A manikin's leg parts at a seam below the hip, so that its wiring can be reached, and this piece joins the two printed shells across that seam from inside. From the seam, each shell has a bore of 130.6 mm, 22 mm deep, and M5 countersunk screws at front and back, 12 mm above and 12 mm below. About 7 kg of leg and boot hang from the joint, and the driving rod, 103 N at 624 mm below the seam, bends it by up to 64 N m fore and aft; the leads to thigh, shin and foot must run freely through the middle, and four pieces are needed a year.

Nothing but wire passes through, so a plain ring does the work and leaves the middle open. It is turned from 6061-T6 tube, 130 mm outside, 116 mm inside and 44 mm long, which fills both bores. The play of 0.6 mm allows for the spread of printed bores this wide, and chamfers of 0.8 mm help it in.

The screws sit at front and back, where the bending pulls. At 130 mm apart, 64 N m becomes 64 / 0.13 = 490 N on each, which M5 carries with ease. The 7 mm wall gives them more than eight turns of thread, so no nut is needed inside a closed leg. Four threads in all, two for each shell, let either come off alone.

The model, in FreeCAD:

```python
"""Thigh ring. Its origin is the middle of its lower end, so the seam lies at z = 22; the front is toward -y."""

import FreeCAD as App
import Part
from FreeCAD import Vector

RING_WALL = 7
THIGH_RING_D = 130
THIGH_RING = (-22, 22)  # ends, from the seam
THIGH_SCREWS = (-12, 12)
SCREW_D = 5
EDGE = 0.8

r = THIGH_RING_D / 2
bore = r - RING_WALL
length = THIGH_RING[1] - THIGH_RING[0]

# The turned outline (r, z), with a chamfer on each corner
outline = [
    (r - EDGE, 0), (r, EDGE), (r, length - EDGE), (r - EDGE, length),
    (bore + EDGE, length), (bore, length - EDGE), (bore, EDGE), (bore + EDGE, 0),
]
points = [Vector(x, 0, z) for x, z in outline]
section = Part.Face(Part.makePolygon(points + points[:1]))
ring = section.revolve(Vector(0, 0, 0), Vector(0, 0, 1), 360)

# Tapped holes, each pair in line through the front and the back
holes = [
    Part.makeCylinder(SCREW_D / 2, 2 * r + 2, Vector(0, -r - 1, z - THIGH_RING[0]), Vector(0, 1, 0))
    for z in THIGH_SCREWS
]

result = ring.cut(holes)
Part.show(result)
```
